Needed: a fixed end stop for the sliding arm of a telescopic fork, 600 a year. It carries a bought rubber buffer that the arm's end meets on its way in.

- Buffer: 14 mm diameter, 15 mm long, with an M4 stud 10 mm long. Its axis is parallel to the wall and 10 mm from it.
- Wall: upright steel plate, 6 mm thick, with its back within reach of a tool.
- The arm stops with its end 15 mm in front of the seat of the buffer.
- A cross wall stands 50.5 mm behind that seat.
- Load: up to 1.5 kN along the buffer's axis if the drive pushes against the stop.
- A milling cutter passes through this space after the frame is welded, so the stop must be fitted later.
- Indoor use; the buffer must be replaceable.

The stop has to resist 1.5 kN acting 10 mm off the wall, and it cannot be there while the frame is milled. So it is a separate block, screwed on from behind the wall.

I saw it from 20 mm square S355 bar, 45 mm long, and zinc-plate it. The bar's centre line is then 10 mm from the wall, exactly where the buffer's axis must be, and no face needs milling. An M4 thread 12 mm deep in the end takes the stud.

Two M5 threads run through the block, 25 and 39 mm from that end, clear of the stud. The push tries to tip the block about its rear edge with 15 N m. The nearer screw then sees about 0.7 kN, which is light for M5. The block ends 5.5 mm short of the cross wall.

CAD program (CadQuery, mm):

```python
"""Buffer tab. Screwed on, since a milling cutter passes here once the frame is welded.

Drawn with the upright wall lying flat at z = 0; x runs back from the buffer's seat.
"""

import cadquery as cq

BUFFER_TAB = (45, 20)
BUFFER_SCREWS = [(25, 0), (39, 0)]

length, size = BUFFER_TAB
tab = (
    cq.Workplane("XY")
    .box(length, size, size, centered=(False, True, False))
    .faces(">Z")
    .workplane(origin=(0, 0, size))
    .pushPoints(BUFFER_SCREWS)
    .hole(5)
    .faces("<X")
    .workplane(origin=(0, 0, size / 2))
    .hole(4, 12)
)

result = tab
```
